The rear corner lights of a robot's base need a support for their LED strip, behind a translucent lens. Depths are inward from the body's outline, which has an R85 corner. Lengths run from the point where rear and side faces would meet.

- Lens: 3 to 7 mm deep; it ends 139 mm along the rear and 128 mm along the side.
- LED strip: self-adhesive, 10 mm wide and 2 mm thick, facing outward. Its leads leave at the ends.
- The support stands on a steel ledge that reaches 28 mm deep, under a cover 16.5 mm above it.
- Screw standoffs, 7 mm across and 18 mm deep, stand 159 mm along the rear and 152 mm along the side.
- The light should look even, without bright dots.
- One for the left corner and one for the right: 600 a year.

An LED strip bends easily in one direction, so its support should be a plain upright band that follows the corner. I put the band's face 14 mm deep. With the 2 mm strip on it, 5 mm of air remains before the lens, in which the light of neighbouring LEDs can mix. How even it looks is to be tested.

The band is 1.5 mm DC01, laser cut and rolled to an outer radius of 71 mm, then welded to the ledge. It is 16 mm high: 3 mm of margin above and below the strip, and 0.5 mm free under the cover.

Each end stops 6 mm short of the lens's end. This leaves a place for the leads to turn off.

With no holes and a plain rectangular blank, the same piece turned upside down fits the opposite corner.

CAD program (build123d, mm):

```python
"""Rear LED wall, for the left corner. x forward, y left, z up.

Rear and side faces would meet at x = -386, y = 277. z = 0 is at half the band's height, so the ledge is at z = -8.
"""

import math
from functools import cache
from build123d import *

SHEET = 1.5
REAR, FRONT, HALF = -386, 398, 277
CORNER_R, BOW_R = 85, 1000
BOW_FLAT = 3  # straight between two rolled radii
GROOVE_H = 16
LIGHT_REAR_X, LIGHT_FRONT_X, LIGHT_Y = -258, 250, 138  # where the corner lights end
LED_WALL_INSET = 14
LED_SHORT = 6
UP = (0, 0, 1)
CUT = Mode.SUBTRACT


@cache
def plan(inset=0, half=HALF, front=FRONT):
    """The base seen from above: straight rear and sides, round corners, a bowed front."""
    reach, r = BOW_R - CORNER_R, CORNER_R - inset
    bow = math.asin((half - CORNER_R) / math.hypot(reach, BOW_FLAT)) - math.atan2(BOW_FLAT, reach)
    out, onward = Vector(math.cos(bow), math.sin(bow)), Vector(-math.sin(bow), math.cos(bow))
    bow_end = Vector(front - BOW_R, 0) + out * (BOW_R - inset)
    corner = bow_end + onward * BOW_FLAT - out * r
    left = [bow_end, bow_end + onward * BOW_FLAT, Vector(corner.X, half - inset), Vector(REAR + CORNER_R, half - inset), Vector(REAR + inset, half - CORNER_R)]
    right = [Vector(p.X, -p.Y) for p in left]
    with BuildSketch(mode=Mode.PRIVATE) as outline:
        with BuildLine():
            ThreePointArc(right[0], (front - inset, 0), left[0])
            for p, way in ((left, -1), (right, 1)):
                Line(p[0], p[1])
                RadiusArc(p[1], p[2], way * r)
                Line(p[2], p[3])
                RadiusArc(p[3], p[4], way * r)
            Line(left[4], right[4])
        make_face()
    return outline.sketch


def hoop(outline, inset, t, z0, z1):
    """A wall that follows a plan."""
    with BuildSketch(Plane.XY.offset(z0)) as wall:
        add(outline(inset))
        add(outline(inset + t), mode=CUT)
    extrude(wall.sketch, amount=z1 - z0, dir=UP)


def corner_band(inset, t, height, front, short=0):
    """A band that follows the outline round a left corner of the base."""
    x0, x1 = (LIGHT_FRONT_X + short, FRONT + 1) if front else (REAR - 1, LIGHT_REAR_X - short)
    with BuildPart() as band:
        hoop(plan, inset, t, -height / 2, height / 2)
        with BuildSketch():
            if front:  # cut square to the bow
                run = math.tan(math.asin((LIGHT_Y + short) / BOW_R))
                Polygon((x0, (x0 - FRONT + BOW_R) * run), (x1, (x1 - FRONT + BOW_R) * run), (x1, HALF), (x0, HALF), align=None)
            else:
                Polygon((x0, LIGHT_Y + short), (x1, LIGHT_Y + short), (x1, HALF), (x0, HALF), align=None)
        extrude(amount=height, both=True, mode=Mode.INTERSECT)
    return band.part


@cache
def make_rear_led_wall():
    return corner_band(LED_WALL_INSET, SHEET, GROOVE_H, False, LED_SHORT)


result = make_rear_led_wall()
```
